Visitors push a bank card into a motorised reader that sits behind a kiosk's front panel. This part fills the panel's opening and leads the card in.

Datum: centre of the opening; x right, z up, depth from the panel's front face.

- Opening: 103.6 x 71.6 mm, corner radius 6.3, in a 4 mm panel.
- Card: 54 x 0.76 mm, entering flat at z -9.5.
- Reader nose: 66 x 12 mm, front at depth 5, throat 55 x 1.6 mm.
- Support: a steel plate at depth 22 with 3.9 mm holes at (-42, 25.5) and (42, -29.5).
- A light bar, 50 x 6 mm with round ends, sits at z 24.5 and shows through the front.
- A hand may press with 70 N. Indoor use, cleaned daily.
- A card held slightly off line must still find the throat.
- 500 needed each year.

The bezel must guide a hand-held card, look finished and reach a plate behind the panel. One ABS moulding, painted, does all three.

The plate is 4 mm thick like the panel, and 102.6 x 70.6 mm, which leaves a 0.5 mm gap all round. Round the slot a lip stands 6 mm proud. Its inside is a funnel that narrows from about 71 x 20 mm to 69 x 18 mm, and draws the eye to the slot. The slot itself tapers at 45° from 60.6 x 7.5 mm at the funnel's floor to 54.6 x 1.5 mm at depth 3, just under the size of the reader's throat, and runs straight from there to the back. A short upright groove crosses it.

The taper catches a card that is up to 3 mm off. Further off, the card stops on the funnel's flat floor, which is still 5 mm high above and below the taper, and the hand must shift it. A plain slot of 65 x 4 mm wouldn't do: behind it the flat face of the reader's nose would show for 1.2 mm above and below the throat and 5 mm at each side, and stop a card held off line. Before the last screws are tightened, bezel and reader must be lined up with a gauge that just fills the slot, 54.6 x 1.5 mm, and enters the throat. A card won't do for this: it still passes with the two 0.8 mm out of line, and the next one may stop on the nose.

Two bosses run 18 mm back to the steel plate and take thread-forming screws from behind, so the face shows none. They stand at two opposite corners. Alone they wouldn't do: a push of 70 N near a free corner, at (45, 30), acts 51 mm from the line between them and would bend each by 70 x 51 / 2 = 1800 N mm, or 1800 / 41 mm³ = 44 MPa. ABS yields at about that, and the plate would sink onto the reader's nose. So two more such bosses, without screws, stand at (42, 25.5) and (-42, -29.5), where the steel plate is whole; the nearer one carries about 80 N of that push, or 2 MPa. Under 70 N in the middle the four carry about 70 / (4 x 38 mm²) = 0.5 MPa. The light bar has its own round-ended slot with 0.1 mm of play. Lip, funnel and bosses all have draft along the one pull.

The model, in CadQuery:

```python
"""Reader bezel. The slot takes an ID-1 card, 54 x 0.76.

It is drawn where it sits in the kiosk: the centre of the opening, on the panel's front face, is at (-98, -198, 868.5), and depth runs along +y.
The fascia is the panel; the module plate is the steel plate behind it.
"""

import math
import cadquery as cq

WALL = 4  # large mouldings
PILOT, BOSS, DRAFT = 2.8, 7.5, 0.6  # for a 3.5 screw that forms its own thread
FACE_Y = -198
READER = (-98, 868.5, 103, 71)
READER_SLOT_Z = 859
LIGHTS = {"reader": (READER[0], 893, 50, FACE_Y - 1)}
LIGHT_H = 6
MODULE_Y = -176


def tan(degrees):
    return math.tan(math.radians(degrees))


def facing(y, x=0, z=0):
    """A workplane at y, seen from the front: x to the right, z up."""
    return cq.Workplane("XZ", origin=(x, y, z))


def slab(x, z, w, h, r, y0, y1, draft=0):
    """A rounded rectangle at y0, drawn along y to y1; it widens by the draft."""
    start = cq.Sketch().rect(w, h).vertices().fillet(r)
    if not draft:
        return facing(y0, x, z).placeSketch(start).extrude(y0 - y1)
    grow = abs(y1 - y0) * tan(draft)
    end = cq.Sketch().rect(w + 2 * grow, h + 2 * grow).vertices().fillet(r + grow)
    return facing(y0, x, z).placeSketch(start, end.moved(cq.Location((0, 0, y0 - y1)))).loft(ruled=True)


def light_slot(name):
    x, z, length, y = LIGHTS[name]
    return facing(y + 9, x, z).slot2D(length + 0.1, LIGHT_H + 0.1).extrude(12)


BEZEL_SCREWS = {"reader": [(READER[0] - 42, 894), (READER[0] + 42, 839)]}

x, z = READER[0], READER_SLOT_Z
rests = [(x + 42, 894), (x - 42, 839)]  # bosses without screws, at the corners that the screws leave free
corners = BEZEL_SCREWS["reader"] + rests
inside = FACE_Y + WALL

# A plate that fills its opening in the fascia, with bosses to the module plate
bezel = slab(READER[0], READER[1], READER[2] - 0.4, READER[3] - 0.4, 6, FACE_Y, inside, 1)
bosses = facing(MODULE_Y).pushPoints(corners).circle(BOSS / 2).extrude(MODULE_Y - inside + 1, taper=-0.7)
# The rests are cored like the others, so that the face doesn't sink
pilots = facing(MODULE_Y).pushPoints(corners).circle(PILOT / 2).extrude(19, taper=DRAFT)
bezel = bezel.union(bosses).cut(pilots)

bezel = bezel.union(slab(x, z, 78, 26, 10, FACE_Y - 6, FACE_Y + 1, 4))
bezel = bezel.cut(slab(x, z, 69, 18, 7, FACE_Y, FACE_Y - 7, 8))
# The slot tapers to just under the reader's throat, 55 x 1.6, then runs straight
bezel = bezel.cut(slab(x, z, 54.6, 1.5, 0.3, FACE_Y + 3, FACE_Y - 1, 45))
bezel = bezel.cut(slab(x, z, 54.6, 1.5, 0.3, FACE_Y + 3, FACE_Y + 6))
bezel = bezel.cut(slab(x + 6, z, 4, 17, 1, FACE_Y - 7, FACE_Y + 1.5))
bezel = bezel.cut(light_slot("reader"))

result = bezel
```
